- Holds the outer ring of the crossed roller bearing on which a wafer robot's forearm turns.
- Datum: the lower link's top face at the elbow. The link has a 68 mm bore there, and round it a skirt 83 mm inside and 5.5 mm high.
- Bearing: 30 × 55 × 10 mm, its outer ring split. Its lower face lies 8 mm below the datum, where a separate ring clamps it from below.
- Above the bearing turns a shaft collar 47 mm across. The forearm's underside is 6.5 mm above the datum.
- Two belts pull 480 N each, one 16.5 mm below the bearing's middle and one 25.2 mm above. With the arm folded they tip it with 480 × 41.7 mm = 20 N m.
- For the belt timing, a 3 mm pin comes down through the forearm, 30.5 mm from the axis on the side away from the shoulder.
- Wafers pass nearby: wiped with alcohol, and wear must stay inside.
- 600 a year; each robot has two.

The bearing's bore and the spigot that centres it in the link must share one axis, so I turn both from the same end in 6061-T6. The spigot is 67.96 mm across, with 6.5 mm of wall round the bearing.

The bore stops under a lip 3.5 mm thick, which takes the outer ring's upper face. The spigot ends 0.2 mm short of the ring's lower face. The clamping ring therefore presses on the bearing, not on the housing, and holds the split ring shut.

The lip's opening is 48 mm, a gap of 0.5 mm round the turning collar that keeps dust back. The 82.6 mm flange fills the link's skirt with 0.2 mm to spare and ends level with it, 1 mm under the forearm.

Five M3 screws hold it to the link, their heads sunk below the top face. Six M2.5 threads in the spigot's end serve the clamping ring. A blind 3.4 mm hole receives the timing pin. The part is anodised black.

CAD program (build123d, mm):

```python
"""Elbow housing. Its seat on the lower link lies on z = 0; the bearing's split ring stands proud of its end, for the retainer to clamp."""

import math
from build123d import *

ELBOW_BEARING = (30, 55, 10, 42.1, 3.8)
LINK_R = 43
ELBOW_RING_T = 5.5
ELBOW_RING_WEB = 2.3  # under its screws' heads
COVER_RIM = 1.5
COVER_PLAY = 0.2
ELBOW_SPIGOT_D, ELBOW_SPIGOT_L, ELBOW_BOLTS, ELBOW_SCREW_ANGLES = 68, 8, 75, (-105, -55, 0, 55, 105)
RETAINER_BOLTS = 60
ELBOW_ABUTMENT = (35, 48)
TIMING_HOLE_D, ELBOW_TIMING_R = 3.4, 30.5  # with the arm folded and its belt on the right teeth, a 3 mm pin drops through the forearm into this hole
METRIC = {2: (2.4, 0.4, 3.8, 1.5), 2.5: (2.9, 0.45, 4.5, 2), 3: (3.4, 0.5, 5.5, 2.5), 4: (4.5, 0.7, 7, 3), 5: (5.5, 0.8, 8.5, 4), 6: (6.6, 1, 10, 5), 8: (9, 1.25, 13, 6)}
RIM_BREAK = 0.5
ARM_BREAK = 0.4
THREAD_L = {2: 5, 2.5: 5.5, 3: 7, 4: 10, 5: 11, 6: 14}  # of a blind thread, where there is room
PILOT_PLAY = 0.04
NIP = 0.2  # left between two pieces that clamp a bearing's ring
CUT = Mode.SUBTRACT
CENTRE = [(0, 0)]


def polar(r, angle):
    return r * math.cos(math.radians(angle)), r * math.sin(math.radians(angle))


def ring(d, count, start=0):
    return [polar(d / 2, start + 360 * k / count) for k in range(count)]


def down(points, z):
    """Places of screws or holes that go down from the height z."""
    return [Pos(x, y, z) for x, y in points]


def up(points, z):
    return [Pos(x, y, z) * Rot(180, 0, 0) for x, y in points]


def disc(d, z0, z1, at=CENTRE, mode=Mode.ADD):
    with Locations(*down(at, (z0 + z1) / 2)):
        Cylinder(d / 2, z1 - z0, mode=mode)


def drill(places, d, depth, above=0):
    with Locations(*[p * Pos(0, 0, (above - depth) / 2) for p in places]):
        Cylinder(d / 2, depth + above, mode=CUT)


def tap(places, m, depth=None):
    """Blind threads, drilled three pitches deeper."""
    depth = depth or THREAD_L[m]
    drill(places, m - METRIC[m][1], depth + 3 * METRIC[m][1])
    drill(places, m, depth, above=0.2)


def counterbore(places, m, depth, under):
    """The places are where the heads bear, so far under the face."""
    drill(places, METRIC[m][0], depth)
    drill(places, METRIC[m][2] + (1 if m > 3 else 0.5), 0, above=under)


def break_rim(part, z, size=RIM_BREAK):
    """Chamfers the outer edge of the largest flat face at the height z."""
    faces = [f for f in part.faces().filter_by(Plane.XY) if abs(f.center().Z - z) < 1e-3]
    chamfer(max(faces, key=lambda f: f.outer_wire().length).outer_wire().edges(), size)


ELBOW_SCREWS = [polar(ELBOW_BOLTS / 2, a) for a in ELBOW_SCREW_ANGLES]
RETAINER_SCREWS = ring(RETAINER_BOLTS, 6, 30)

end = NIP - ELBOW_SPIGOT_L
with BuildPart() as housing:
    disc(2 * (LINK_R - COVER_RIM - COVER_PLAY), 0, ELBOW_RING_T)
    disc(ELBOW_SPIGOT_D - PILOT_PLAY, end, 0)
    break_rim(housing, ELBOW_RING_T, ARM_BREAK)
    break_rim(housing, end)
    disc(ELBOW_BEARING[1], end, ELBOW_BEARING[2] - ELBOW_SPIGOT_L, mode=CUT)
    disc(ELBOW_ABUTMENT[1], 0, ELBOW_RING_T, mode=CUT)
    counterbore(down(ELBOW_SCREWS, ELBOW_RING_WEB), 3, ELBOW_RING_WEB, ELBOW_RING_T)
    tap(up(RETAINER_SCREWS, end), 2.5, 6)
    drill(down([(ELBOW_TIMING_R, 0)], ELBOW_RING_T), TIMING_HOLE_D, ELBOW_RING_T)

result = housing.part
```
